This is the front plate of a 2U cable manager, which carries four cord rings and lets cords through to the rear of a 19-inch rack. Measured from the middle of its front face, it takes M6 rack screws at x ±232.55, z ±38.1 mm; M6 self-clinching nuts (hole 8.75, body 11 mm across), pressed in from the rear, at x ±70.5 and ±211.5, z ±21.5; and edge grommets in three round-ended openings of 114 x 61 mm at x 0 and ±141. On its rear, a 20 mm square in each lower outer corner must stay free of powder, to bond the plate to the rack's post. The front is 482.6 mm wide and 88.1 high, and whatever lies behind it must pass between posts 450 mm apart. Each ring can load it with 30 N, 79 mm in front of the face; it may weigh 0.6 kg, works in dry rooms, and 4,000 are needed a year without a dedicated die.

The openings leave strips only 13.5 mm high above and below, and each ring puts 30 × 79 = 2,400 N mm into the plate. Flat 2 mm strips have a second moment of 9 mm⁴. Folding both long edges back by 10 mm raises it above 300, so I fold them.

The material is DC01 steel, 2 mm thick, about 460 g. In 3 mm it would weigh 690 g, over the limit. It is turret punched from the rear, the side the nuts enter, then deburred and folded with a 2 mm inside radius. The nuts are pressed into the bare sheet, since powder in the holes would leave no room for their shanks. Then it is powder coated, with the nuts' threads plugged and the two bonding squares masked.

The flanges are 430 mm long, which clears the posts by 10 mm at each end and leaves the ears flat. A notch 2 mm wide and 5 mm deep ends each bend; the bend itself takes up 4 mm. The rack slots are 10.5 x 7 mm, so an M6 screw has 2.25 mm of play each way sideways and 0.5 mm in height.

The model, in OpenSCAD:

```openscad
// Panel. Origin in the middle of the front face; the flanges point to the rear.

$fn = 96;

WIDTH = 482.6;
HEIGHT = 88.1;
SLOT_PITCH_X = 465.1;
SLOT_PITCH_Z = 76.2;
SLOT_LENGTH = 10.5;
SLOT_WIDTH = 7;
SHEET = 2;
BEND_RADIUS = 2;
FLANGE_LENGTH = 430;  // the lower flange is like the upper
FLANGE_DEPTH = 10;
FLANGE_CORNER = 1.5;
RELIEF_WIDTH = 2;  // a notch where each bend ends
RELIEF_DEPTH = 5;
OPENING_LENGTH = 114;
OPENING_HEIGHT = 61;
RINGS = 4;
RING_PITCH = 141;
SCREW_PITCH = 43;  // between a ring's two nuts, in height
NUT_HOLE = 8.75;  // the self-clinching nut's catalogue hole
OPENING_PLACES = [RING_PITCH, 1, RINGS - 1, 1];
SCREW_PLACES = [RING_PITCH, SCREW_PITCH, RINGS, 2];
SLOT_PLACES = [SLOT_PITCH_X, SLOT_PITCH_Z, 2, 2];
eps = 0.01;

// Centred grid; places = [pitch x, pitch z, count x, count z]
module grid(places) {
    for (i = [0 : places[2] - 1], j = [0 : places[3] - 1])
        translate([(i - (places[2] - 1) / 2) * places[0],
                   (j - (places[3] - 1) / 2) * places[1]])
            children();
}

module slot(length, width) {
    hull()
        for (side = [-1, 1])
            translate([side * (length - width) / 2, 0])
                circle(d = width);
}

// Extrudes a front view to the rear, from y = start to y = end
module from_front(start, end) {
    translate([0, end, 0])
        rotate([90, 0, 0])
            linear_extrude(end - start)
                children();
}

// Side view of a block with rounded front edges
module bend_profile(depth, height, radius) {
    hull() {
        for (side = [-1, 1])
            translate([radius, side * (height / 2 - radius)])
                circle(radius);
        translate([depth - 1, -height / 2])
            square([1, height]);
    }
}

module channel() {
    intersection() {
        rotate([90, 0, 90])
            linear_extrude(FLANGE_LENGTH + 2 * eps, center = true)
                difference() {
                    bend_profile(FLANGE_DEPTH + eps, HEIGHT, BEND_RADIUS + SHEET);
                    translate([SHEET, 0])
                        bend_profile(2 * FLANGE_DEPTH, HEIGHT - 2 * SHEET, BEND_RADIUS);
                }
        // Top view, with the flange corners rounded
        linear_extrude(HEIGHT + 2 * eps, center = true)
            hull() {
                translate([-FLANGE_LENGTH / 2, -eps])
                    square([FLANGE_LENGTH, 1]);
                for (side = [-1, 1])
                    translate([side * (FLANGE_LENGTH / 2 - FLANGE_CORNER),
                               FLANGE_DEPTH - FLANGE_CORNER])
                        circle(FLANGE_CORNER);
            }
    }
}

// Ears, joined by the flat of the front
module ears() {
    from_front(0, SHEET)
        difference() {
            square([WIDTH, HEIGHT], center = true);
            // Room for the bends
            grid([1, HEIGHT, 1, 2])
                square([FLANGE_LENGTH + RELIEF_WIDTH, 2 * (BEND_RADIUS + SHEET)],
                       center = true);
            grid([FLANGE_LENGTH + RELIEF_WIDTH, HEIGHT, 2, 2])
                rotate(90)
                    slot(2 * RELIEF_DEPTH, RELIEF_WIDTH);
        }
}

// Rack slots, cable openings and holes for the nuts
module panel() {
    difference() {
        union() {
            ears();
            channel();
        }
        from_front(-eps, SHEET + eps) {
            grid(SLOT_PLACES)
                slot(SLOT_LENGTH, SLOT_WIDTH);
            grid(OPENING_PLACES)
                slot(OPENING_LENGTH, OPENING_HEIGHT, $fn = 192);
            grid(SCREW_PLACES)
                circle(d = NUT_HOLE);
        }
    }
}

panel();
```
